- Holds a hollow pillar upright on the floor of a gripper's central tray. The pillar carries two rests for a body panel.
- Datum: the tray's centre, heights from its floor.
- Floor: M8 threads at (±70, ±41); two 8 mm dowels at (±60, 0) stand 8 mm out of it. Other screw heads, 16 mm across, lie at (±89, ±50) and must stay free. The tray's walls lie at x = ±173 and y = ±98.
- Pillar: a box section, x −56 to 48, y −58 to 22, with 14 mm walls and an open back. Its foot stands 20 mm above the floor. Two M8 screws pass through the front wall toward +Y at x = ±25, height 59.
- Load: 1,180 N down on either rest; the worse one lies at x = −114.
- The pillar must come off and return to the same place.
- 12 a year, indoors.

Two joints meet here: one flat on the floor, one upright inside the pillar. Milling both from one block of 6061-T6 keeps them square to each other.

The base is 162 × 130 × 20 mm, with corners rounded to clear the other screw heads. With 1,180 N at x = −114 the load hangs 33 mm outside its edge at −81. The two far screws hold it with 1,180 × 33 / 151 = 258 N between them, which is little for M8.

A tongue 75.9 mm wide and 22 mm thick rises 52 mm into the pillar. It has 0.05 mm of play at each side wall, so the pillar slides over it and still returns to its place. The front wall is pulled flat against the tongue by the two M8 screws, whose threads run through its full thickness. The pillar's open back lets it slide on from the front. This is done before the base goes into the tray: the slide takes 66 mm, and the tray's wall leaves only 40 mm in front of the pillar.

The dowel holes are 0.03 mm over size; the dowels stay tight in the floor.

CAD program (build123d, mm):

```python
"""Pillar flange. Z = 0 lies 40 mm above the tray's floor."""

from build123d import *

Y = Vector(0, 1, 0)
Z = Vector(0, 0, 1)
THREAD_PITCH = {4: 0.7, 5: 0.8, 6: 1, 8: 1.25, 10: 1.5, 12: 1.5, 16: 1.5}
CLEAR = {4: 4.5, 5: 5.5, 6: 6.6, 8: 9, 10: 11, 12: 12.5}
LEAD_IN = 0.5
SLIP = 0.03  # a pair of dowels is tight in one piece; the other is reamed this much over, so that spares go on without fitting
BLIND = 10  # depth of a blind hole for an 8 mm dowel
TRAY_FLOOR = -40
FLANGE, FLANGE_SCREWS = (162, 130, 20), [(a * 70, b * 41) for a in (-1, 1) for b in (-1, 1)]
FLANGE_DOWELS = [(-60, 0), (60, 0)]
TONGUE_PLAY = 0.05
PILLAR_X = (-56, 48)
PILLAR_Y = (-58, 22)
PILLAR_WALL = 14
PILLAR_FOOT = TRAY_FLOOR + FLANGE[2]
PILLAR_SCREWS = [(-25, 19), (25, 19)]
PLANES = {"X": Plane.YZ, "Y": Plane.XZ, "Z": Plane.XY}
FROM_BASE = (Align.CENTER, Align.CENTER, Align.MIN)
CUT = Mode.SUBTRACT


def outline(plane, corners):
    with BuildSketch(plane) as sketch:
        Polygon(*[c[:2] for c in corners], align=None)
        for a, b, radius in (c for c in corners if len(c) == 3 and c[2]):
            fillet(sketch.vertices().sort_by_distance((a, b, 0))[0], radius)
    return sketch.sketch


def prism(axis, corners, start, end, mode=Mode.ADD):
    plane = PLANES[axis].offset(-end if axis == "Y" else start)
    extrude(outline(plane, corners), amount=end - start, dir=plane.z_dir, mode=mode)


def box(a0, a1, b0, b1, radius=0):
    return [(a0, b0, radius), (a1, b0, radius), (a1, b1, radius), (a0, b1, radius)]


def centred(length, width, radius=0):
    return box(-length / 2, length / 2, -width / 2, width / 2, radius)


def drilled(mouths, way, d, depth):
    with Locations(*[Plane(m, z_dir=way) for m in mouths]):
        Cylinder(d / 2, depth, align=FROM_BASE, mode=CUT)


def tapped(mouths, way, size, depth, blind=True):
    drilled(mouths, way, size, depth)
    if blind:
        drilled(mouths, way, round(size - THREAD_PITCH[size] + 0.01, 1), depth + 2.5 * THREAD_PITCH[size])


def reamed(mouths, way, d, depth):
    """A reamed hole with a lead-in chamfer."""
    drilled(mouths, way, d, depth)
    with Locations(*[Plane(m, z_dir=way) for m in mouths]):
        Cone(d / 2 + LEAD_IN, d / 2, LEAD_IN, align=FROM_BASE, mode=CUT)


inner, inset = PILLAR_Y[0] + PILLAR_WALL, PILLAR_WALL + TONGUE_PLAY
with BuildPart() as flange:
    prism("Z", centred(*FLANGE[:2], 22), TRAY_FLOOR, PILLAR_FOOT)
    prism("Z", box(PILLAR_X[0] + inset, PILLAR_X[1] - inset, inner, inner + 22, 3), PILLAR_FOOT, 32)  # the tongue that locates the pillar
    reamed([(x, y, TRAY_FLOOR) for x, y in FLANGE_DOWELS], Z, 8 + SLIP, BLIND)
    drilled([(x, y, PILLAR_FOOT) for x, y in FLANGE_SCREWS], -Z, CLEAR[8], FLANGE[2])
    tapped([(x, inner, z) for x, z in PILLAR_SCREWS], Y, 8, 22, blind=False)

result = flange.part
```
